- The edge that a cabinet's lower front door closes and locks against. Datum: left edge of the door opening and front face of the skin.
- Skin: 1 mm steel. The opening is 607 mm high, from the floor sheet to a lintel.
- Door: 20 mm thick, flush with the skin, 2 mm clear of the opening's edge. A foam strip, 6 wide and 3 thick, lies between its rim and the jamb and should be squeezed by 1 mm.
- Lock: a cam swings behind the jamb, 359 mm above the floor sheet. Its near face is 23 mm behind the skin's face, and its tip comes to 13 mm from the opening's edge.
- Interlock switch: M10 bush, 16 mm in from the edge and 523 mm up. It must feel the shut door, since opening it cuts the power.
- Load: a 100 N pull on the locked door.
- 60 a year.

Foam, cam and switch all need one flat face behind the door, at the right depth. A Z-section of 1 mm DC01 gives it, laser cut, bent twice and 607 mm long.

The first leg laps the back of the skin by 18 mm and is welded there. The web runs back beside the door. The last leg is a lip 25 mm wide, with its front face 22 mm behind the skin's face: 20 mm of door, 3 mm of foam, less 1 mm of squeeze. Its rear face is then at 23 mm, just where the cam turns, and the cam overlaps it by 12 mm.

A 10.2 mm hole in the lip takes the switch's M10 bush. The switch thus sits on the same face that sets the door's depth, which keeps its stroke true. The jamb is powder coated along with the cabinet.

The model, in build123d:

```python
"""Lower jamb."""

from build123d import *

SKIN = 1
REBATE, LIP = 22, 25  # depth of a jamb, and width of the lip that the cams go behind
JAMB_LAP = 18
PANEL_HOLE = {10: 10.2, 12: 12.3, 16: 16.3, 22: 22.3, 25: 25.3, 32: 32.3}  # by the thread that passes; 22 to IEC 60947-5-1
CASTER_H = 101
CASTER_PLATE_T = 10
TUBE = 40
BASE_Z = CASTER_H + CASTER_PLATE_T
FLOOR_Z = BASE_Z + TUBE + SKIN
LEAF_LIFT = 3
LEAF_PLAY = 1
LOWER_H = 600
LOWER_Z = FLOOR_Z + LEAF_LIFT + LOWER_H / 2
LINTEL_Z = LOWER_Z + LOWER_H / 2 + LEAF_LIFT + LEAF_PLAY
CAM_DEEP = REBATE + SKIN
INTERLOCK_IN, INTERLOCK_Y = 16, 220  # from the jamb, and over the door's middle
CUT = Mode.SUBTRACT


def across(axis, level):
    return {"X": Plane.YZ.offset(level), "Y": Plane.XZ.offset(-level), "Z": Plane.XY.offset(level)}[axis]


def prism(sketch, axis, start, end, mode=Mode.ADD):
    extrude(across(axis, min(start, end)) * sketch, amount=abs(end - start), dir=getattr(Axis, axis).direction, mode=mode)


def circles(d, *places):
    with BuildSketch() as sketch:
        with Locations(*(places or [(0, 0)])):
            Circle(d / 2)
    return sketch.sketch


def outline(*corners):
    """A polygon; a third number rounds that corner."""
    with BuildSketch() as sketch:
        Polygon(*[c[:2] for c in corners], align=None)
        for u, v, radius in (c for c in corners if len(c) == 3):
            fillet(sketch.vertices().sort_by_distance((u, v, 0))[0], radius)
    return sketch.sketch


def folded(t, *corners):
    """The section of a bent sheet that lies to the left of the line. The inside radius is t, or a corner's third number."""
    points = [Vector(*c[:2]) for c in corners]
    lefts = [Vector(0, 0, 1).cross(b - a).normalized() for a, b in zip(points, points[1:])]
    near, far = [], []
    for corner, point, a, b in zip(corners, points, [lefts[0], *lefts], [*lefts, lefts[-1]]):
        other, turn = point + (a + b) * (t / (1 + a.dot(b))), a.cross(b).Z
        r = corner[2] if len(corner) == 3 else t
        radii = [(), ()] if abs(turn) < 1e-6 else [(r + t,), (r,)] if turn > 0 else [(r,), (r + t,)]
        near.append((point.X, point.Y, *radii[0]))
        far.append((other.X, other.Y, *radii[1]))
    return outline(*near, *far[::-1])


def bore(d, axis, start, end, *places):
    prism(circles(d, *places), axis, start, end, CUT)


with BuildPart() as jamb:
    prism(folded(SKIN, (-JAMB_LAP, SKIN), (0, SKIN), (0, REBATE), (LIP, REBATE)), "Z", 0, LINTEL_Z - FLOOR_Z)
    bore(PANEL_HOLE[10], "Y", REBATE, CAM_DEEP, (INTERLOCK_IN, LOWER_Z + INTERLOCK_Y - FLOOR_Z))

result = jamb.part
```
